A toy robot's rechargeable pack slides down into a channel in its back, and this is the pack's outer housing, closed by a 1.2 mm ABS lid. From the centre of the foot, on the lid's inner face (x across, y up, z outward), it covers a 30 × 41.5 × 5 mm cell at y 17.3 to 58.8 and a 30 × 14 × 1.6 mm charger board at y 1.6 to 15.6, with a lamp at (−7.5, 10.1). Tape holds the cell to the lid, and two pegs on the lid, at (±12, 12.6), locate the board. A USB socket (x −10.1, mouth 8.6 × 3.1 mm) and a centred plug socket (10.2 × 2.5 mm) lie on the board and face the foot; they must not lift as the pack is plugged in. The channel is 35.7 mm wide and 9.5 mm deep, with its outer wall at z 8.1, up to y 56.4; above it the pack continues the back's outline, 58.6 mm wide, to y 68 and z 10.1. A thumb pulls it out against foam pads; 100,000 a year.

The housing has to slide, hold its contents still and look like part of the back. I mould it in ABS, which welds to the lid.

The lower body is 35.2 mm wide and 7.9 mm deep, leaving 0.25 mm a side and 0.2 mm behind in the channel. Its 1.3 mm walls leave 6.6 mm inside, 1.6 mm more than the cell's thickness. The cap above steps out to the back's outline with 2 mm walls.

Both sockets share one notch in the foot, about 19.6 mm wide. It runs out to the open rim, so the mould needs no slide. Two ribs bear on the plug socket and two 3 mm posts stand 0.05 mm above the board, so plugging in can't lift them. A 1.6 mm hole shows the lamp. A raised arrow head and two ribs, 0.6 mm high, give the thumb its grip.

The model, in CadQuery:

```python
"""Battery case. x runs across, y up and z outward; the centre of the foot, on the lid's inner face, is at (0, 214, 38.2)."""

import math
import cadquery as cq

WALL = 2
RIB = 1.2  # at its tip
DRAFT = 0.7
WINDOW = 3  # draft of a window's edge, on which cavity and core shut
TALL = 50  # above any shell
PLAY = 0.2
BOARD_T = 1.6
PACK_W, PACK_FOOT, PACK_SEAM, PACK_TOP, PACK_CORNER = 58.6, 193, 270.5, 282, 9
PACK_BASE, PACK_DEEP, PACK_EDGE = 36.8, 48.3, 3
MODULE_W, MODULE_FOOT, MODULE_WALL, MODULE_LID, MODULE_FILLET = 35.2, 214, 1.3, 1.2, 0.6
PLUG_PITCH = 2.54
PLUG_PINS = 4  # minus, plus, plus, minus: two pins a pole, and no wrong way round
CHARGER_Z = 222.6
CHARGER_PEGS = [(-12, 4), (12, 4)]
USB_X, USB_MOUTH = -10.1, (8.6, 3.1)  # Micro-USB B socket in the module's foot, reached when the module is out
CHARGE_LAMP = (-7.5, 1.5)
MODULE_RIM = PACK_BASE + PLAY + MODULE_LID  # cell and charging board lie on the lid, at this depth
PLUG_W = PLUG_PINS * PLUG_PITCH


def outline_at(outline, z, inset):
    """The rectangle (x0, y0, x1, y1, radius) at the level z, moved inward by inset."""
    x0, y0, x1, y1, radius = outline
    x0, y0, x1, y1 = x0 + inset, y0 + inset, x1 - inset, y1 - inset
    wire = cq.Wire.makePolygon([cq.Vector(x, y, z) for x, y in [(x0, y0), (x1, y0), (x1, y1), (x0, y1)]], close=True)
    return wire.fillet2D(max(radius - inset, 0.3), wire.Vertices()) if radius else wire


def prism(outline, start=0, end=TALL, inset=0, draft=DRAFT):
    """A drafted extrusion: the outline holds at start and narrows toward end, or widens if draft is negative."""
    shrink = abs(end - start) * math.tan(math.radians(draft))
    wires = [outline_at(outline, start, inset), outline_at(outline, end, inset + shrink)]
    return cq.Workplane(obj=cq.Solid.makeLoft(wires, True))


def rounded(block, radius):
    """The block with the edges of its top face rounded."""
    return block.faces(">Z").edges().fillet(radius)


def rectangle(x0, y0, x1, y1, radius=0):
    return (x0, y0, x1, y1, radius)


def rib(x0, y0, x1, y1, tip=0, root=TALL):
    """A rib that grows from its tip toward the wall."""
    return prism(rectangle(x0, y0, x1, y1), tip, root, draft=-DRAFT)


def peg(d, start, end, at=(0, 0), draft=DRAFT):
    """A drafted round: d across at start, narrower toward end, or wider if draft is negative."""
    height = end - start
    tip = d / 2 - height * math.tan(math.radians(draft))
    return cq.Workplane(obj=cq.Solid.makeCone(d / 2, tip, height, cq.Vector(*at, start), cq.Vector(0, 0, 1)))


def post(d, tip, at=(0, 0), root=TALL):
    return peg(d, tip, root, at, -DRAFT)


def pack_form(wall):
    outline = rectangle(-PACK_W / 2, PACK_FOOT, PACK_W / 2, PACK_TOP, PACK_CORNER)
    return rounded(prism(outline, PACK_BASE, PACK_DEEP - wall, wall, 2), PACK_EDGE - wall)


rim, back, board = MODULE_RIM, PACK_DEEP - WALL - PLAY, MODULE_RIM + BOARD_T

case = pack_form(0).intersect(prism(rectangle(-40, PACK_SEAM + 0.1, 40, 300), rim, TALL))
case = case.union(
    rounded(prism(rectangle(-MODULE_W / 2, MODULE_FOOT, MODULE_W / 2, PACK_SEAM + 6, 2.2), rim, back), MODULE_FILLET + MODULE_WALL)
)
case = case.cut(pack_form(WALL).intersect(prism(rectangle(-40, PACK_SEAM + WALL, 40, 300), rim, TALL)))
case = case.cut(
    rounded(
        prism(rectangle(-MODULE_W / 2, MODULE_FOOT, MODULE_W / 2, PACK_SEAM + 7, 2.2), rim, back - MODULE_WALL, MODULE_WALL),
        MODULE_FILLET,
    )
)
for x in (-3, 3):  # they bear on the socket
    case = case.union(rib(x - RIB / 2, MODULE_FOOT + 1, x + RIB / 2, MODULE_FOOT + 7, board + PLUG_PITCH, back - 0.5))
for x, y in CHARGER_PEGS:  # and these on the board
    case = case.union(post(3, board + 0.05, (x, CHARGER_Z + y), back - 0.5))
case = case.cut(
    prism(
        rectangle(USB_X - USB_MOUTH[0] / 2, MODULE_FOOT - 1, PLUG_W / 2 + 0.1, MODULE_FOOT + 1.5),
        board + USB_MOUTH[1],
        30,
        draft=-WINDOW,
    )
)
case = case.cut(peg(1.6, back - 2, TALL, (CHARGE_LAMP[0], CHARGER_Z + CHARGE_LAMP[1])))

# thumb grip: an arrow head and two ribs
grip = (
    cq.Workplane("XY", origin=(0, 0, PACK_DEEP))
    .polyline([(-8.5, 276), (8.5, 276), (0, 279)])
    .close()
    .pushPoints([(0, 274.3), (0, 272.2)])
    .rect(19, 1.1)
    .extrude(0.6)
)

result = case.union(grip)
```
